At each end of a guided vehicle, a bumper rail is screwed to the frame round the nose. The frame there is only a flat floor plate and needs an upright edge.

- Datum: x forward from the line through the two corner centres, y from the vehicle's centreline, z from the ground.
- Floor plate: z = 30 to 36, edges at x = 80 and y = ±380, corners of radius 80.
- Side plates 6 mm thick, outer faces at y = ±386, end at x = -55.
- A removable skin drops down outside; its inner face is at x = 87 and y = ±387.
- A sensor bar comes down with the skin to z = 62.
- M5 rail screws at z = 43: one each side at x = -28, three in front at y = -240, 0 and 240. They stand on 20 mm square shims.
- A bush for the bumper's lead needs an 8.5 mm hole at y = -160, z = 43.
- Load: 6 kN against a fixed obstacle, through the three front shims.
- Quantity: 40 a year.

One strip can follow the whole nose, so there are no joints at the corners where a bumper is hit. It is laser cut from 6 mm S235, rolled at both corners to an inside radius of 80 mm to lie against the floor plate, and welded there. At its tails it butts against side plates of the same thickness, so the outside runs on flush and leaves 1 mm for the skin.

The strip stands from z = 30 to 60. That covers the shims, which reach z = 53, and stays 2 mm below the sensor bar.

Six millimetres also gives the M5 threads enough depth without nuts. Each front shim passes on 2 kN, 7 mm above the floor plate. Spread over about 34 mm of strip, that bends it with 14,000 / (34 x 6² / 6) = 69 MPa. The holes are drilled and tapped after welding, so that they line up with the rail.

CAD program (CadQuery, mm):

```python
"""Rim."""

import cadquery as cq

HALF_L = 1210
HALF_W = 390
BOTTOM = 30
SKIN = 3
SKIN_PLAY = 1
CORNER_R = 90
CORNER_X = HALF_L - CORNER_R
RAIL_H = 26
RAIL_Z = BOTTOM + RAIL_H / 2
NOSE_SCREW_X = 1092
END_SCREWS_Y = (-240, 0, 240)
LEAD_D = 8.5
END_LEAD_Y = -160
FRAME_Y = HALF_W - SKIN - SKIN_PLAY
FRAME_X = 1065
PLATE = 6
INSIDE_Y = FRAME_Y - PLATE
RIM_TOP = 60
M5 = 5

RIM_INSET, RIM_TAIL = HALF_W - INSIDE_Y, FRAME_X - CORNER_X
INSIDE_R = CORNER_R - RIM_INSET
OUTSIDE_R = INSIDE_R + PLATE
BEND_Y = HALF_W - CORNER_R

# The bends are centred on x = 0, y = +-BEND_Y
rim = (
    cq.Workplane("XY", origin=(0, 0, BOTTOM))
    .moveTo(RIM_TAIL, INSIDE_Y)
    .lineTo(0, INSIDE_Y)
    .tangentArcPoint((INSIDE_R, BEND_Y), relative=False)
    .lineTo(INSIDE_R, -BEND_Y)
    .tangentArcPoint((0, -INSIDE_Y), relative=False)
    .lineTo(RIM_TAIL, -INSIDE_Y)
    .lineTo(RIM_TAIL, -FRAME_Y)
    .lineTo(0, -FRAME_Y)
    .tangentArcPoint((OUTSIDE_R, -BEND_Y), relative=False)
    .lineTo(OUTSIDE_R, BEND_Y)
    .tangentArcPoint((0, FRAME_Y), relative=False)
    .lineTo(RIM_TAIL, FRAME_Y)
    .close()
    .extrude(RIM_TOP - BOTTOM)
)

side_screws = (
    cq.Workplane("XZ")
    .center(NOSE_SCREW_X - CORNER_X, RAIL_Z)
    .circle(M5 / 2)
    .extrude(HALF_W, both=True)
)
end_screws = (
    cq.Workplane("YZ", origin=(CORNER_R / 2, 0, 0))
    .pushPoints([(y, RAIL_Z) for y in END_SCREWS_Y])
    .circle(M5 / 2)
    .extrude(CORNER_R / 2)
)
end_lead = (
    cq.Workplane("YZ", origin=(CORNER_R / 2, 0, 0))
    .center(END_LEAD_Y, RAIL_Z)
    .circle(LEAD_D / 2)
    .extrude(CORNER_R / 2)
)

result = rim.cut(side_screws).cut(end_screws).cut(end_lead)
```
